A robot's upper arm is a round tube. This piece joins its lower end to the shoulder joint. Heights run from the parting plane toward the tube.

- Shoulder side: a Ø112.4 pilot with an O-ring rises 3.7 mm into this piece. Its 24 V-pockets, flanks 30° to the plane, reach from Ø122 out to Ø129 and from height 0.6 down to -1. At height -0.7 they are 4.1 mm wide, the one at 0° 6.1 mm. Between pilot and pockets a groove goes down to height -1.3. A 3 mm key at radius 52.8, 11.25°, reaches height 8.2.
- A split clamp, 12 mm wide over the plane, bore Ø124.8, pulls on a Ø129 lip with 30° flanks.
- A Ø151 cover ring ends at height 6.5; the outside continues flush from there.
- Tube: aluminium, Ø110 × 5, starts at height 44, bored Ø101 for 41 mm, with a 4 mm cross hole at height 64, 180°.
- Wiring needs Ø80 clear.
- Stops of 709 N m, in bending or twist.
- Indoor, IP54. 4,000 a year.

Everything but the teeth is round, so I turn it from thick 6061-T6 tube, mill the teeth and anodise it.

The outside runs flush from Ø151 at the cover ring down to Ø110 at the tube, with a 6 mm radius at the wide end of the flare and 15 mm at its narrow end. A Ø100.9 spigot enters the tube for 40 mm and leaves 0.05 mm all round for glue. In a 709 N m twist the bond sees 709,000 / (2π × 50.45² × 40) = 1.1 MPa. A 4 mm pin through tube and spigot sets the angle while the glue is wet. It can't stand in for the bond: alone in the same twist it would see 709,000 / (50.45 × π × 2²) = 1,120 MPa, and shear.

The spigot's wall is 4 mm, which gives 25 MPa in bending at the same load and leaves a Ø92.9 bore for the wires.

At the joint end a 20° cone leads the O-ring into the Ø112.6 recess. The groove behind the lip has a 1.5 mm root radius, since the clamp's pull bends the neck there.

The model, in FreeCAD:

```python
"""Shoulder tube end."""

import math
import FreeCAD as App
import Part
from FreeCAD import Vector

PRESS = 0.02
GLUE_LINE = 0.05
LEAD_IN = 0.5
FLANK = 30
LIP_INSET, LIP_HEIGHT, LIP_DEPTH, NECK_ROOT = 11, 2.5, 3, 1.5
PILOT_WALL = 7
RECESS = 4.2
RECESS_CORNER = 1
KEY_DOWEL, KEY_HOLE = (3, 10, 5.5, 11.25), (3.3, 4.5)  # diameter, length, depth pressed in, angle; its hole in the toothed half
PILOT_RAMP = (1.7, 20)  # the cone that leads the O-ring in: height of its end, angle
TOOTH_ROOT = 0.9
TOOTH_TIP = -0.7
TOOTH_FLAT = 4
KEY_TOOTH_FLAT = 6

radius = 75.5
ring = (13, 1.5)  # flat ring: width, thickness
teeth = 24
neck_wall = 5.2  # of the toothed half of a clamp connection
lip = radius - LIP_INSET
neck = lip - LIP_DEPTH
pilot = neck - neck_wall

UPPER_TUBE = (55, 5, 180)
TUBE_LAP, TUBE_BORED, TUBE_END_WALL, TUBE_PIN = 40, 0.5, 4, (4, 8)
SHOULDER_END = (UPPER_TUBE, 13, 34, 44)  # tube, heights where the flare starts and ends and where the tube begins
Z = Vector(0, 0, 1)


class Round(float):
    """A corner radius in a turned section; a plain number there is a chamfer."""


def tan(angle):
    return math.tan(math.radians(angle))


def polar(radius, angle, z=0):
    return Vector(radius * math.cos(math.radians(angle)), radius * math.sin(math.radians(angle)), z)


def half_section(corners):
    """The face of a turned piece through (radius, height) corners, each with its chamfer or Round."""
    points = [Vector(corner[0], 0, corner[1]) for corner in corners]
    bends = []  # start, end and curve of each corner
    for k, corner in enumerate(corners):
        point = points[k]
        if len(corner) == 2:
            bends.append((point, point, None))
            continue
        edge = corner[2]
        back = (points[k - 1] - point).normalize()
        ahead = (points[(k + 1) % len(points)] - point).normalize()
        half = back.getAngle(ahead) / 2
        setback = edge / math.tan(half) if isinstance(edge, Round) else edge
        start, stop = point + back * setback, point + ahead * setback
        if isinstance(edge, Round):
            middle = point + (back + ahead).normalize() * (edge / math.sin(half) - edge)
            bends.append((start, stop, Part.Arc(start, middle, stop)))
        else:
            bends.append((start, stop, Part.LineSegment(start, stop)))
    edges = []
    for k, (start, stop, curve) in enumerate(bends):
        edges.append(Part.LineSegment(bends[k - 1][1], start).toShape())
        if curve:
            edges.append(curve.toShape())
    return Part.Face(Part.Wire(edges))


def neck_root(side):
    """The fully rounded root of the groove behind a clamp lip."""
    return (lip - (ring[0] / 2 - LIP_HEIGHT) / tan(FLANK), side * ring[0] / 2, Round(NECK_ROOT))


def key_at(z):
    """The dowel that holds a wrongly turned half 4 mm off, so that the clamp does not go on."""
    return polar(pilot - PILOT_WALL / 2, KEY_DOWEL[3], z)


def toothed_rim():
    """Corners of the toothed half of a clamp connection, from the floor of its recess round to its lip."""
    end, angle = PILOT_RAMP
    return [(pilot, RECESS, Round(RECESS_CORNER)), (pilot, end), (pilot + (end - TOOTH_TIP) * tan(angle), TOOTH_TIP), (lip, TOOTH_TIP), (lip, LIP_HEIGHT)]


def vee_ring(tip, start):
    """V-shaped ridges round a flange, pointing down to the height tip; the first is wider and clocks the connection."""
    ridges = []
    top = TOOTH_ROOT + 0.2
    for k in range(teeth):
        flat = TOOTH_FLAT if k else KEY_TOOTH_FLAT
        low, high = (flat / 2 + (z - TOOTH_TIP) / tan(FLANK) for z in (tip, top))
        profile = Part.makePolygon([Vector(start, -low, tip), Vector(start, low, tip), Vector(start, high, top),
                                    Vector(start, -high, top), Vector(start, -low, tip)])
        ridge = Part.Face(profile).extrude(Vector(lip + 1 - start, 0, 0))
        ridges.append(ridge.rotated(Vector(0, 0, 0), Z, 360 * k / teeth))
    return ridges


def tooth_gaps():
    low = TOOTH_TIP - 0.2
    height = TOOTH_ROOT - low
    gaps = Part.makeCylinder(lip + 0.5, height, Vector(0, 0, low))
    gaps = gaps.cut(Part.makeCylinder(pilot - 0.5, height, Vector(0, 0, low)))
    return gaps.cut(vee_ring(TOOTH_TIP - 0.3, pilot - 2))


def tube_end_section(end):
    """A flared tube end. It is turned apart from its tube, bonded into a bored seat and pinned"""
    (tube, wall, _), skirt, flare, length = end
    spigot, edge = tube - wall + TUBE_BORED - GLUE_LINE, ring[0] / 2
    bore = spigot - TUBE_END_WALL
    return [(bore, RECESS, LEAD_IN), *toothed_rim(), neck_root(1),
            (radius, edge, 0.3), (radius, skirt, Round(6)), (tube, flare, Round(15)), (tube, length), (spigot, length),
            (spigot, length + TUBE_LAP, LEAD_IN), (bore, length + TUBE_LAP, LEAD_IN)]


def tube_pin_hole(tube, height):
    """A flush cross pin, pressed in while the glue is wet. It sets the link's two axes parallel"""
    return Part.makeCylinder((TUBE_PIN[0] - PRESS) / 2, tube[1] + TUBE_END_WALL, polar(tube[0], tube[2], height), polar(-1, tube[2]))


end = SHOULDER_END

flared = half_section(tube_end_section(end)).revolve(Vector(0, 0, 0), Z, 360)
flared = flared.cut(tooth_gaps())
flared = flared.cut(Part.makeCylinder(KEY_HOLE[0] / 2, KEY_HOLE[1], key_at(RECESS)))
flared = flared.cut(tube_pin_hole(end[0], end[3] + TUBE_LAP / 2))

result = flared.removeSplitter()
Part.show(result)
```
